The centre of a mower's free-turning skid plate needs a smooth cover that slides over the turf and keeps grass out of the bearing behind it. Measured down from the plate's flat underside, a 7 mm screw head in the middle stands 2.5 mm proud and turns separately, inside a 19 mm hole. Three M4 button screws on a 34 mm circle, with heads 7.6 mm wide and 2.2 mm high, pass through the cover and the plate. At the lowest cut the ground is 12.5 mm below the plate, and holes at 86 mm radius must stay free. It rubs on wet grass and grit in the shade of the mower, at a rate of 1,600 covers a year.

Nothing on the underside may catch grass, so the cover is a shallow dome, 60 mm across and 9 mm high. That leaves 3.5 mm to the ground at the lowest cut and stays well inside the access holes.

It is moulded in ASA, which is tough and takes up little water. The dome is hollow, with a wall of 2.5 mm in the middle and 3 mm near the rim, which keeps the cooling fairly even and leaves 6.5 mm inside for the 2.5 mm high centre screw.

The three screws sit in wells about 9 mm wide. Their floors are 2.5 mm thick and rest on the plate, so tightening presses plastic on metal and does not bend the dome. The heads end 4.7 mm below the plate, sunk under the dome's surface. The wells have walls of about 2 mm and taper toward the plate, so the mould's pins draw out.

The part in OpenSCAD (millimetres):

```openscad
// Skid cap, drawn upside down: z = 0 is its face on the plate, and z runs toward the ground.

$fn = 180;
eps = 0.01;

function polar(radius, degrees) = [radius * cos(degrees), radius * sin(degrees)];

function circle_of(count, diameter, first = 0) =
    [for (k = [0 : count - 1]) polar(diameter / 2, first + 360 / count * k)];

CLEAR_M4 = 4.5;
SKID_HOLES = circle_of(3, 34, 30);
CAP_R = 30;
CAP_HIGH = 9;
CAP_WALL = 2.5;
CAP_WELL = 9;

seats = [for (p = SKID_HOLES) [p.x, -p.y]];

// Centre of the circle through three points
function arc_centre(a, b, c) =
    let (
        u = b - a,
        v = c - a,
        d = 2 * (u.x * v.y - u.y * v.x)
    )
    a + [v.y * (u * u) - u.y * (v * v), u.x * (v * v) - v.x * (u * u)] / d;

// Shallow arc over its centre, from a through b to c
function crown(a, b, c, steps = 48) =
    let (
        m = arc_centre(a, b, c),
        r = norm(a - m),
        from = atan2(a.y - m.y, a.x - m.x),
        to = atan2(c.y - m.y, c.x - m.x)
    )
    concat(
        [a],
        [for (k = [1 : steps - 1]) m + polar(r, from + (to - from) * k / steps)],
        [c]
    );

// The rim's slope carries on to z = -below
module dome(depth, below = 0) {
    rim = 3 - 0.9 * depth;
    rotate_extrude()
        polygon(concat(
            crown(
                [CAP_R - 0.1 - depth, rim],
                [CAP_R / 2, CAP_HIGH - 1.5 - 1.05 * depth],
                [0, CAP_HIGH - depth]
            ),
            [[0, -below], [CAP_R - depth + 0.1 * below / rim, -below]]
        ));
}

module at_seats(z = 0) {
    for (p = seats)
        translate([p.x, p.y, z])
            children();
}

module room() {
    difference() {
        dome(CAP_WALL, eps);
        at_seats(-2 * eps)
            cylinder(h = CAP_HIGH, r1 = CAP_WELL / 2 + 1.8, r2 = CAP_WELL / 2 + 2.2);
    }
}

module skid_cap() {
    difference() {
        dome(0);
        room();
        at_seats(CAP_WALL)
            cylinder(h = CAP_HIGH, r1 = CAP_WELL / 2 - 0.2, r2 = CAP_WELL / 2 + 0.2);
        at_seats(-eps)
            cylinder(h = CAP_WALL + 2 * eps, d = CLEAR_M4);
    }
}

skid_cap();
```
